Two infrared obstacle sensors look forward through the bumper of a round floor robot. They need a window that passes infrared, hides them, and looks like part of the bumper.

Coordinates start at the robot's centre on the floor. The bumper's wall is ABS, 3 mm thick, with an outer radius of 149.4 mm at z 52, leaning inward by 1 degree as it rises. Its opening, taken 90 mm ahead of the centre, spans x ±110 and z 45 to 65 with 4 mm corners, and narrows toward the front by 0.6 degrees a side. The window goes in from behind.

The sensors' hoods, 16 degrees to each side of the front, reach a radius of 141.9 mm, and the bumper moves back 3 mm when it hits something. Knocks come at 0.3 m/s from a 2 kg robot. Yearly need: 60,000.

A flat or sunken pane would catch furniture, so the window follows the bumper's curve and its 1-degree lean, and its face is flush. Polycarbonate takes knocks, and a dark grade passes infrared while it looks black.

The front part is a 3 mm plug that fills the opening with 0.1 mm of play. Behind it a flange, 1.2 mm thick, stands 1.3 to 1.8 mm past the opening's edge. It gives the glue a land, and a knock from the front presses it inward only against that glue, so the land runs all round.

The whole is 4.2 mm thick. Its back lies at a radius of 145.2 mm, and with the bumper pushed in about 0.3 mm remains to the sensors' hoods.

It is moulded and drawn to the front. The parting line and the gate are at the flange, out of sight.

The part in build123d (millimetres):

```python
"""Bumper window."""

import math
from build123d import *

DRAFT = 1
FINE = 0.6  # draft of the opening and of the plug that fills it
WALL = 3
BUMPER_R = 150
BUMPER_Z = 18.2
SIGHT_X, SIGHT_Z = 110, (45, 65)


def outline(*corners):
    """A sketch through corners (x, y), or (x, y, radius)."""
    with BuildSketch() as sketch:
        Polygon(*[corner[:2] for corner in corners], align=None)
        for x, y, r in (corner for corner in corners if len(corner) == 3):
            fillet(sketch.vertices().sort_by_distance((x, y, 0))[0], r)
    return sketch.face()


def oblong(x0, x1, y0, y1, r=0):
    with BuildSketch() as sketch:
        with Locations(((x0 + x1) / 2, (y0 + y1) / 2)):
            RectangleRounded(x1 - x0, y1 - y0, r) if r else Rectangle(x1 - x0, y1 - y0)
    return sketch.face()


def prism(sketch, z0, z1, taper=0):
    """The sketch extruded from z0 to z1, up or down, and narrowing by the draft angle."""
    with BuildPart() as feature:
        extrude(sketch, amount=abs(z1 - z0), dir=(0, 0, 1))
    body = feature.solid()
    if taper:
        body = body.draft([face for face in body.faces() if abs(face.normal_at().Z) < 0.5], Plane.XY, taper)
    return Pos(0, 0, z0) * (body if z1 > z0 else body.mirror(Plane.XY))


def lengthwise(sketch, y0, y1, draft=0):
    """A sketch in (x, z) extruded from y0 to y1."""
    return Plane.XZ * prism(sketch, -y0, -y1, draft)


def turned(*corners):
    """A profile in (r, z) revolved about z."""
    with BuildPart() as feature:
        revolve(Plane.YZ * outline(*corners), Axis.Z)
    return feature.solid()


def bumper_r(z):
    return BUMPER_R - (z - BUMPER_Z) * math.tan(math.radians(DRAFT))


def band(inner, outer, z0=BUMPER_Z - 1, z1=70):
    """A ring that follows the bumper's wall, between two distances from its outside."""
    return turned((bumper_r(z0) + inner, z0), (bumper_r(z0) + outer, z0), (bumper_r(z1) + outer, z1), (bumper_r(z1) + inner, z1))


def sight(grow, draft=FINE):
    """The opening for the infrared window."""
    return lengthwise(oblong(-SIGHT_X - grow, SIGHT_X + grow, SIGHT_Z[0] - grow, SIGHT_Z[1] + grow, 4 + grow), -90, -160, draft)


with BuildPart() as window:
    add(band(-WALL - 1.2, -WALL) & sight(1.2, 0))
    add(band(-WALL, 0) & sight(-0.1))

result = window.part
```
